Frame of a 30 kN electric press actuator, between drive case (rear) and flange (front). Stations start at the rear face; angles at the top, clockwise seen from the front.

- Length 430, outside 120 at most.
- Rear: 90 mm spigot, 9 deep; eight M6 on 104 from 64.5°. Front: twelve M6 on 104 from 15°.
- Spline nut, 80 mm, from 340 forward; key 14 wide at 180°, 3.8 deep; M6 nipple on top at 402.5.
- 88 mm parts slide behind 323; a stop ring, 87/66, pushes 30 kN forward at 333.5.
- At −42°: seat 52.5 from the axis, 87 to 364. Switches 8 wide hang through it, 188.5 to 327.5; grease access at 130. M4 at 169 and 357, 8 toward the top; M3 at 201.5, 221.5, 309.5, 329.5, 7.6 the other way.
- At 42°: cable outlet 22 wide to 31; its 10 mm sleeve, 61.2 out, to 41.
- Tension 30 kN. 300 yearly.

The M6 threads on 104 settle the wall. Between a 90 mm bore and a 114 mm outside there are 12 mm, with metal on both sides of each thread. Stress is no issue: 30 kN over about 3,300 mm² at the notched, drilled rear end is 9 N/mm², so S355 serves. The tube is turned and bored from each end, and each end face is cut with its own seat.

Between the 90 and 80 mm bores I leave a lip 6 thick with a 66 mm hole. It backs the stop ring at about 21 N/mm² in shear. The keyway is broached right through it.

The rest is milled in V-blocks. The flat leaves 7.5 mm of wall over the bore. Its slot is 9 wide, half a millimetre clear of the switches each side, and runs from 114 to 330 so that it also reaches the grease point. At 327.5, though, a switch's corners are only 0.03 mm off the slot's round end, less than milling can promise. The slot must run to 331, which makes it 0.38 mm, before the tube is made. The notch is 25 wide, 1.5 clear of the outlet each side, and 41 long, so it ends level with the sleeve. The M4 thread at 357 is blind, because the spline nut lies below it.

The part in CadQuery (millimetres):

```python
"""Body tube."""

from math import cos, radians, sin
import cadquery as cq

STROKE = 100
EDGE = 0.5
LEAD_IN = 1
PITCH = {2: 0.4, 2.5: 0.45, 3: 0.5, 4: 0.7, 5: 0.8, 6: 1, 8: 1.25}
KEYWAY_R = 0.5
TUBE_D, TUBE_L = 114, 430
TUBE_BORE, LIP_BORE, LIP_T, LIP_GAP = 90, 66, 6, 0.5  # the lip backs the front stop, clear of the spline nut
TUBE_CIRCLE, TUBE_TAP = 104, 14
FLANGE_T = 20
FLAT_ANGLE, FLAT_H, FLAT_FROM_X, FLAT_TO_X = -42, 52.5, 53, 366  # angles run from the top, +Y, toward +X
SLOT_W, SLOT_FROM_X, SLOT_TO_X = 9, 114, 330  # the limit switches hang in it, and the ball nut is greased through it
NOTCH_ANGLE, NOTCH_W, NOTCH_L, NOTCH_R = -FLAT_ANGLE, 25, 41, 4
PORT_D, TUBE_PORT_H = 17, 47  # recess of the grease nipple: diameter, and its floor's height from the axis
SPLINE_D, SPLINE_L, PILOT_L = 80, 125, 15
SPLINE_X = TUBE_L + FLANGE_T + PILOT_L - SPLINE_L
SPLINE_MID_X = SPLINE_X + SPLINE_L / 2
LIP_X = SPLINE_X - LIP_GAP - LIP_T
SPLINE_KEY = (14, 9, 50, 5.5, 3.8)  # DIN 6885: width, height, length, depth in shaft, in hub
DOG_X = 215.5
DOG_D = 8
STRIP_SCREWS_X, STRIP_SCREW_Y = (169, 357), 8
STRIP_TAP = 7
SWITCH_SPOTS = (DOG_X - DOG_D / 2, DOG_X + STROKE + DOG_D / 2)  # where the switches sense: the edge of their target, a dog that moves with the ram, reaches them at the ends of the stroke
PLATE_SCREWS = [(-10, -7.6), (10, -7.6)]


def polar(r, angle):
    """A point across the axis, at an angle from the top."""
    return (r * sin(radians(angle)), r * cos(radians(angle)))


def bolt_circle(d, count, start=0):
    return [polar(d / 2, start + 360 * k / count) for k in range(count)]


FLANGE_SCREWS = bolt_circle(TUBE_CIRCLE, 12, 15)
BASE_SCREWS = bolt_circle(TUBE_CIRCLE, 8, NOTCH_ANGLE + 22.5)


def side(angle, height, z=0):
    """A face on the round of a piece: its normal points outward and its x along the axis."""
    return cq.Plane(origin=(*polar(height, angle), z), xDir=(0, 0, 1), normal=(*polar(1, angle), 0))


def bore(body, plane, points, d, depth):
    """Flat-bottomed or through holes."""
    return body.copyWorkplane(cq.Workplane(plane)).pushPoints(points).hole(d, depth)


def core_drill(m):
    return round(m - PITCH[m] + 0.01, 1)


def tap(body, plane, points, m, depth):
    """Blind threads, drilled three pitches deeper."""
    core = core_drill(m)
    drilled = depth + 3 * PITCH[m]
    hole = (
        cq.Workplane("XZ")
        .polyline([
            (0, 0),
            (m / 2, 0),
            (m / 2, -depth),
            (core / 2, -depth),
            (core / 2, -drilled),
            (0, -drilled - 0.3 * core),
        ])
        .close()
        .revolve(360, (0, 0, 0), (0, 1, 0))
        .val()
    )
    return (
        body.copyWorkplane(cq.Workplane(plane))
        .pushPoints(points)
        .cutEach(lambda loc: hole.moved(loc), True)
    )


# the tube with its bores, lip and broken edges
tube = (
    cq.Workplane("XZ")
    .polyline([
        (TUBE_D / 2 - EDGE, 0),
        (TUBE_D / 2, EDGE),
        (TUBE_D / 2, TUBE_L - EDGE),
        (TUBE_D / 2 - EDGE, TUBE_L),
        (SPLINE_D / 2 + LEAD_IN, TUBE_L),
        (SPLINE_D / 2, TUBE_L - LEAD_IN),
        (SPLINE_D / 2, LIP_X + LIP_T),
        (LIP_BORE / 2, LIP_X + LIP_T),
        (LIP_BORE / 2, LIP_X),
        (TUBE_BORE / 2, LIP_X),
        (TUBE_BORE / 2, LEAD_IN),
        (TUBE_BORE / 2 + LEAD_IN, 0),
    ])
    .close()
    .revolve(360, (0, 0, 0), (0, 1, 0))
)

# keyway
reach = SPLINE_D / 2 + SPLINE_KEY[4]
tube = tube.cut(
    cq.Workplane("XY", origin=(0, -reach / 2, 0))
    .placeSketch(cq.Sketch().rect(SPLINE_KEY[0], reach).vertices().fillet(KEYWAY_R))
    .extrude(TUBE_L)
)

# flat and slot
flat = side(FLAT_ANGLE, FLAT_H)
tube = tube.cut(
    cq.Workplane(flat)
    .moveTo((FLAT_FROM_X + FLAT_TO_X) / 2, 0)
    .rect(FLAT_TO_X - FLAT_FROM_X, TUBE_D)
    .extrude(TUBE_D / 2)
)
tube = tube.cut(
    cq.Workplane(flat)
    .moveTo((SLOT_FROM_X + SLOT_TO_X) / 2, 0)
    .slot2D(SLOT_TO_X - SLOT_FROM_X, SLOT_W)
    .extrude(-FLAT_H)
)

# notch
tube = tube.cut(
    cq.Workplane(side(NOTCH_ANGLE, 0))
    .placeSketch(cq.Sketch().rect(2 * NOTCH_L, NOTCH_W).vertices().fillet(NOTCH_R))
    .extrude(TUBE_D)
)

# grease port
port = side(0, TUBE_D / 2, SPLINE_MID_X)
tube = bore(tube, port, [(0, 0)], PORT_D, TUBE_D / 2 - TUBE_PORT_H)
tube = bore(tube, port, [(0, 0)], 6, TUBE_D / 2)

# screws in the ends; y is reversed on the face that looks along -Z
front = cq.Plane(origin=(0, 0, TUBE_L), xDir=(1, 0, 0), normal=(0, 0, 1))
back = cq.Plane(origin=(0, 0, 0), xDir=(1, 0, 0), normal=(0, 0, -1))
tube = tap(tube, front, FLANGE_SCREWS, 6, TUBE_TAP)
tube = tap(tube, back, [(x, -y) for x, y in BASE_SCREWS], 6, TUBE_TAP)

# screws in the flat
tube = bore(tube, flat, [(STRIP_SCREWS_X[0], STRIP_SCREW_Y)], 4, FLAT_H)
tube = tap(tube, flat, [(STRIP_SCREWS_X[1], STRIP_SCREW_Y)], 4, STRIP_TAP)
tube = bore(tube, flat, [(spot + x, y) for spot in SWITCH_SPOTS for x, y in PLATE_SCREWS], 3, FLAT_H)

result = tube
```
